Three of these gears run between the sun and the fixed ring of a 4:1 reducer in a small air spindle, packed with grease. The sun has 20 teeth and the ring 60, at module 0.3 and 20 degrees pressure angle, and the planets' axes lie 6 mm from the sun's. Each gear carries two ball bearings, 4 mm outside and 2 mm wide, which must stay fixed in it, and there is 4.6 mm between the carrier's flange and a fixed washer. At stall each mesh carries 15 N, running free the gear turns at about 21,600 rpm on its pin, and 3,000 are needed a year.

Sun and ring settle the tooth count: (60 - 20) / 2 = 20. That gives a 6 mm pitch circle and a 6.6 mm outside. Twenty teeth can be hobbed without undercutting their roots, and the teeth are thinned by 0.02 mm for backlash.

The gear is 4 mm wide, exactly the two bearings side by side, and leaves 0.6 mm in the space between flange and washer. Tooth bending is low: 15 / (4 x 0.3 x 0.32) = 39 MPa. Wear at high speed matters more, so the steel is 31CrMoV9, nitrided.

The bore is 3.99 mm, H5, so it comes out between 3.990 and 3.995 mm. The bearings, to class P5, measure 3.995 to 4.000 mm outside and press in with 0.01 mm at most. A heavier fit would squeeze such small rings and take up their running clearance. The loosest pair meets size for size, though, and its ring would creep in the gear: a bearing that slides in by hand must be fixed with a trace of retaining compound, kept away from its balls. Between the bore and the tooth roots 0.63 mm of metal remains, so the nitrided case must be shallow to leave a tough core.

Blanks are turned from bar, then hobbed, nitrided and honed.

The part in FreeCAD (millimetres):

```python
"""Planet."""

from math import acos, cos, degrees, radians, sin, tan

import FreeCAD as App
import Part
from FreeCAD import Vector

FINE_EDGE = 0.1
PRESS = 0.01
PLANET_BRG_D, PLANET_BRG_W = 4, 2  # 681X
MODULE, PRESSURE_ANGLE, BACKLASH = 0.3, 20, 0.02
PLANET_TEETH = 20
PLANET_W = 2 * PLANET_BRG_W
PLANET_OUT, PLANET_IN = MODULE * (PLANET_TEETH + 2), PLANET_BRG_D - PRESS


def contour(d, length, edge, inside=False):
    """The corners (radius, z) of a turned step, with its free edges broken."""
    r, c = d / 2, -edge if inside else edge
    return [Vector(r - c, 0, 0), Vector(r, 0, edge), Vector(r, 0, length - edge), Vector(r - c, 0, length)]


def half_section(outside, bore):
    """The face that a turned piece is revolved from."""
    points = contour(outside, PLANET_W, FINE_EDGE) + contour(bore, PLANET_W, FINE_EDGE, inside=True)[::-1]
    return Part.Face(Part.makePolygon(points + points[:1]))


def polar(r, angle):
    return Vector(r * cos(radians(angle)), r * sin(radians(angle)), 0)


def flank(teeth, outer_r, thinning, count=3):
    """Points (radius, half angle) up an involute tooth's flank."""
    pitch_r = MODULE * teeth / 2
    base_r = pitch_r * cos(radians(PRESSURE_ANGLE))
    roll = lambda r: degrees(tan(acos(base_r / r)) - acos(base_r / r))
    radii = [base_r + (outer_r - base_r) * k / (count - 1) for k in range(count)]
    return [(r, 90 / teeth - degrees(thinning / 2 / pitch_r) + roll(pitch_r) - roll(r)) for r in radii]


def tooth_gaps(teeth, length):
    """The gaps of a spur gear that has a tooth on +x."""
    pitch_r = MODULE * teeth / 2
    side = [(r, 180 / teeth - a) for r, a in flank(teeth, pitch_r + 1.25 * MODULE, BACKLASH)]
    floor_r = pitch_r - 1.25 * MODULE
    left = [polar(r, a) for r, a in side]
    right = [polar(r, -a) for r, a in side]
    floor = [polar(floor_r, -side[0][1]), polar(floor_r, side[0][1])]
    edges = [
        Part.Arc(*left).toShape(),
        Part.makeLine(left[-1], right[-1]),
        Part.Arc(*right[::-1]).toShape(),
        *Part.makePolygon([right[0], *floor, left[0]]).Edges,
    ]
    gap = Part.Face(Part.Wire(edges)).extrude(Vector(0, 0, length))
    return [gap.rotated(Vector(), Vector(0, 0, 1), (k + 0.5) * 360 / teeth) for k in range(teeth)]


# The section starts in the middle of a gap, so that the seam splits no tooth
section = half_section(PLANET_OUT, PLANET_IN).rotated(Vector(), Vector(0, 0, 1), 180 / PLANET_TEETH)
planet = section.revolve(Vector(), Vector(0, 0, 1), 360)
planet = planet.cut(tooth_gaps(PLANET_TEETH, PLANET_W))

result = planet
Part.show(result)
```
